- Insulates the copper in one stator slot from the steel; 24 in each motor, 72,000 a year.
- Slot, measured from the motor axis: 4.0 mm wide at radius 28, each side leaning out 7.5°, round bottom of radius 3.64 reaching radius 44.2. It is 128 mm long with sharp punched ends.
- Wires are fed in from the axis side. A separate wedge then closes the slot, its legs lying inside this piece between radius 28 and 31.5.
- Tape on the coil ends starts 1 mm from the steel and must lap onto this piece.
- Winding at up to 165 °C, 320 V supply, soaked in varnish.
- Every tenth of a millimetre of thickness costs copper.

Aramid paper stands the temperature, takes up varnish and resists the punched edges, so 0.25 mm is thick enough to handle and thin enough to leave the slot to the copper.

The piece is a U, open toward the axis so that the wires can go in. Its legs start at radius 28, where the tooth tips end, follow the 7.5° flanks and run into the round bottom. Laid flat it is a plain rectangle about 36 mm wide. A steel-rule die cuts it, and a hot form sets the fold.

It is 133 mm long and so stands 2.5 mm out of the steel at each end. That keeps copper off the sharp slot edge and gives the tape 1.5 mm of paper to lap. The wedge's legs overlap it by 3.5 mm, which closes the path from wire to tooth tip.

CAD program (FreeCAD, mm):

```python
"""Slot liner."""

from math import cos, radians, sin, tan
import FreeCAD as App
import Part
from FreeCAD import Vector

SHEET_T, SHEETS = 0.5, 256
STACK_L = SHEET_T * SHEETS
SLOTS = 24
SLOT_PITCH = 360 / SLOTS
TOOTH_W = 3.3
SHOULDER_X = 28
SLOT_END_X = 44.2
LINER_T, LINER_OUT = 0.25, 2.5


def slope(length, degrees):
    return length * tan(radians(degrees))


def polar(r, degrees):
    return r * cos(radians(degrees)), r * sin(radians(degrees))


def slot_half_width(x, inset=0):
    """The teeth are parallel, so a slot widens outward."""
    return slope(x, SLOT_PITCH / 2) - (TOOTH_W / 2 + inset) / cos(radians(SLOT_PITCH / 2))


SLOT_CENTRE_X = (SLOT_END_X + TOOTH_W / 2) / (1 + sin(radians(SLOT_PITCH / 2)))
SLOT_R = SLOT_END_X - SLOT_CENTRE_X


def flank_point(centre_x, r):
    """Where a round about centre_x runs into a line along the tooth."""
    u, v = polar(r, 90 + SLOT_PITCH / 2)
    return centre_x + u, v


def round_ended(side, end_x):
    """Two flanks through the points of side, joined straight at the first and by an arc through end_x at the last."""
    points = [Vector(x, -y, 0) for x, y in reversed(side)] + [Vector(x, y, 0) for x, y in side]
    arc = Part.Arc(points[-1], Vector(end_x, 0, 0), points[0])
    return Part.Face(Part.Wire([Part.makePolygon(points), arc.toShape()]))


def slot_sketch(mouth, inset=0):
    """From its mouth along both teeth to the round bottom."""
    return round_ended([*mouth, flank_point(SLOT_CENTRE_X, SLOT_R - inset)], SLOT_END_X - inset)


def extrude_both(face, amount):
    return face.translated(Vector(0, 0, -amount)).extrude(Vector(0, 0, 2 * amount))


outside, inside = (slot_sketch([(SHOULDER_X, slot_half_width(SHOULDER_X, inset))], inset) for inset in (0, LINER_T))
liner = extrude_both(outside, STACK_L / 2 + LINER_OUT).cut(extrude_both(inside, STACK_L))

result = liner
Part.show(result)
```
